Each driven wheel of a small toy robot needs a hub between its steel axle and its rubber tyre; that makes 800,000 a year.

Distances are outward from the gear case's face.
- Axle: 2 mm, knurled under the hub, ending at 7.0 mm.
- Round the axle the case has a fixed boss, 4.6 mm across at its root and 4.4 mm at its end, 1.7 mm high.
- Tyre: soft, 20 mm outside, 15.6 mm bore when free, 4.1 mm wide, lying from 2.9 to 7.0 mm.
- Torque: up to 20 mN m. The tyre must not creep toward the case.
- The robot runs on floors with hair, which must not wind itself onto the bare axle between case and hub.

Hair decides the inner side. A skirt 1.3 mm long reaches back over the case's boss, overlapping it by 1.0 mm with about 0.4 mm of radial gap. Hair then has to turn two corners to reach the axle, and nothing rubs.

The rim is 16 mm across, so the tyre is stretched by 2.6% and grips. A flange 0.7 mm high stops it on the case side. The outer edge has only a 0.3 mm chamfer, which lets the tyre slide on; there, grip alone holds it.

The bore is 1.97 mm, pressed onto the knurl over nearly 5 mm. At 20 mN m the knurl passes 20 N at 1 mm radius, spread over that length.

Injection-moulded ABS suits the press fit and costs little. Web, rim and centre boss are all about 1.3 mm thick, so that the rim stays round as it cools. The gate is on the flange, clear of the tyre's seat.

CAD program (FreeCAD, mm):

```python
"""Wheel hub. z = 0 is the inner face of web and flange, 2.0 mm outward from the gear case's face; +z points outward."""

import FreeCAD as App
import Part
from FreeCAD import Vector

THIN = 1.3
WHEEL_WIDE = 5
RIM_D = 16
AXLE_D = 2

rim, bore = RIM_D / 2, AXLE_D / 2 - 0.015
profile = [(bore + 0.3, 0), (2.65, 0), (2.7, -1.3), (3.6, -1.3), (3.65, 0), (rim + 0.7, 0), (rim + 0.7, 0.9), (rim + 0.04, 0.9), (rim, WHEEL_WIDE - 0.3), (rim - 0.3, WHEEL_WIDE), (rim - 1.2, WHEEL_WIDE),
           (rim - 1.3, THIN), (2.4, THIN), (2.3, WHEEL_WIDE), (bore, WHEEL_WIDE), (bore, 0.3)]
points = [Vector(x, 0, z) for x, z in profile]
face = Part.Face(Part.makePolygon(points + points[:1]))

result = face.revolve(Vector(0, 0, 0), Vector(0, 0, 1), 360)
Part.show(result)
```
